- Spreads the pull of a chipper's handle into the thin top of its hopper, from inside.
- Datum: middle of the mouth's upper inner edge; x across, f outward.
- Hopper top: 1.5 mm sheet, with two holes for M6 at x ±50, f −27.
- Side walls: inner faces at x ±124 at the mouth and ±116.6 at f −52; one corner has a 1.5 mm inside radius.
- Handle: two 16 mm tubes running outward from f −38, centres at x ±106 there and ±115 at the mouth. Their upper sides lie 2 mm below the hopper's top sheet.
- Load: up to 75 N on one tube, up or down: half of a 150 N pull by one hand on that side.
- Must not project from the mouth. Outdoors.
- 3,000 a year.

The 2 mm between tubes and hopper top sets the thickness: a flat plate of 2 mm DC01, laser cut. The tubes are welded to its underside, and two bolts through 6.6 mm holes hold it to the hopper, so the thin top sheet is clamped over an area and the handle needs no weld to it.

The plate is 52 mm deep, which gives each tube 38 mm of weld length and puts the bolts near its middle. Its sides follow the hopper's taper, 2.5 mm clear of the walls, and so miss the corner's inside radius.

Pulled down, a tube bends the plate about the nearest bolt: 75 N x 60 mm = 4.5 N m. Across the bolt hole 45 mm of width is left, or 30 mm³, which gives 150 MPa. That is near the yield of this soft steel, and twist from the tube's reach ahead of the bolts comes on top, so it is to be tested. Powder coat protects it.

CAD program (FreeCAD, mm):

```python
"""Grip plate: y is f + 650, so the mouth is at y = 650; the face at z = 2 lies against the hopper's top, the tubes are welded to z = 0."""

import FreeCAD as App
import Part
from FreeCAD import Vector
from math import cos, radians, tan


def slope(angle):
    return tan(radians(angle))


SHEET = 2
INLET_W = 96
INLET_T = 6
FLANGE_T = 6
GASKET_GAP = 1.7
HOPPER_T = 1.5
THROAT_B = 99
TAPER = 8
MOUTH_W = 650
GRIP_BOLT_W, GRIP_BOLT_PITCH, GRIP_PLATE_L = 623, 100, 52
FLANGE_W = INLET_W + INLET_T + GASKET_GAP
THROAT_W = FLANGE_W + FLANGE_T


def pair(pitch):
    return (-pitch / 2, pitch / 2)


def half_width(w):
    return THROAT_B / 2 + (w - THROAT_W) * slope(TAPER)


def tapered(inset, start, end):
    """The hopper's plan, drawn in by the inset."""
    a, b = (half_width(w) - inset / cos(radians(TAPER)) for w in (start, end))
    points = [(-a, start), (a, start), (b, end), (-b, end), (-a, start)]
    return Part.Face(Part.makePolygon([Vector(x, y, 0) for x, y in points]))


plate = tapered(2 * HOPPER_T + 1, MOUTH_W - GRIP_PLATE_L, MOUTH_W).extrude(Vector(0, 0, SHEET))
holes = [
    Part.makeCylinder(3.3, SHEET + 2, Vector(x, GRIP_BOLT_W, -1))
    for x in pair(GRIP_BOLT_PITCH)
]
result = plate.cut(holes)
Part.show(result)
```
